- The moving clamp of a wire terminal: an M5 x 0.8 screw, turning in place, lifts it and squeezes the wire up against a fixed copper tail.
- Datum: top of the clamp's floor when lowered, on the screw's axis. The wire lies along x.
- Tail with its pressure pad: 9.2 mm wide, from z 7.5 to z 9.5, running right through along x. The screw's tip stands on the pad.
- Wires 1 to 25 mm², up to 6.6 mm across the bundle; the smallest is 1.1 mm.
- Travel 7.3 mm upwards.
- Clamping force 2.5 kN, from 2.5 N·m on the screw.
- Room: 8.6 mm along x, 14.5 mm across, top at most z 14.2 when lowered.
- Indoor air; retightened now and then.
- 300,000 a year.

The clamp has to surround tail and wire, so it is a closed ring folded from 2 mm steel strip, 8 mm long. Inside it is 10 mm wide and 9.8 mm high, which clears the tail and pad by 0.3 mm when lowered, but by only 0.08 mm where the pad's edge faces the lower flap's bend. Touching there would only stop the clamp a little higher.

One 2 mm layer would hold only two and a half turns of thread. Two flaps overlap at the top and are tapped together: 4.04 mm, five turns.

The floor and the top are the weak places. The walls are no thicker than the floor and bend with it, so the clamp works as a nearly square ring, 12 mm between the walls' middles. The floor sees 2,500 × 12 × 3/16 = 5,625 N·mm on 8 × 2²/6 = 5.3 mm³, about 1,050 MPa. In the top, the screw's hole leaves 3 mm of the 8: the two layers give 2 × 3 × 2²/6 = 4 mm³, and about 1,400 MPa if they share the bending evenly. But each flap hangs on one wall only, so one may take most of it, and up to twice that stress. Soft DC01 would yield, so the ring is case-hardened, then zinc plated and baked. That hardens only the skin, and the core may yield under it. Full torque is still to be tested; if the ring opens, it must be made of a strip steel that hardens right through.

Three grooves, 0.2 mm deep, bite the wire. The inner corners have a 1 mm radius and meet the tail at 0.2 mm, well below the thinnest wire.

The part in CadQuery (millimetres):

```python
"""Terminal cage."""

import cadquery as cq

SCREW_D = 5
CAGE_T, CAGE_R, CAGE_L, CAGE_W, CAGE_H, FLAP_GAP = 2, 1, 8, 10, 9.8, 0.04
SERRATION, SERRATION_PITCH, SERRATION_DEPTH = (0.6, 6), 2.2, 0.2

CAGE_Y, CAGE_TOP = CAGE_W / 2 + CAGE_T, CAGE_H + 2 * CAGE_T + FLAP_GAP
FLAP_Y = CAGE_W / 2 - CAGE_R
OUTSIDE = [(FLAP_Y, CAGE_H + CAGE_T), (-CAGE_Y, CAGE_H + CAGE_T), (-CAGE_Y, -CAGE_T),
           (CAGE_Y, -CAGE_T), (CAGE_Y, CAGE_TOP), (-FLAP_Y, CAGE_TOP)]
INSIDE = [(-FLAP_Y, CAGE_TOP - CAGE_T), (CAGE_W / 2, CAGE_TOP - CAGE_T), (CAGE_W / 2, 0),
          (-CAGE_W / 2, 0), (-CAGE_W / 2, CAGE_H), (FLAP_Y, CAGE_H)]

cage = (
    cq.Workplane("YZ")
    .polyline(OUTSIDE + INSIDE)
    .close()
    .extrude(CAGE_L / 2, both=True)
)
# bends: inner corners, then outer corners
cage = (
    cage.edges("|X")
    .filter(lambda e: abs(abs(e.Center().y) - CAGE_W / 2) < 0.01)
    .fillet(CAGE_R)
)
cage = cage.edges("|X").edges(">Y or <Y").fillet(CAGE_R + CAGE_T)

# M5 through the doubled top
screw_hole = cq.Workplane("XY").workplane(offset=CAGE_H).circle(SCREW_D / 2).extrude(CAGE_TOP)

# serrations bite the wire
serrations = (
    cq.Workplane("XY")
    .rarray(SERRATION_PITCH, 1, 3, 1)
    .rect(*SERRATION)
    .extrude(-SERRATION_DEPTH)
)

result = cage.cut(screw_hole).cut(serrations)
```
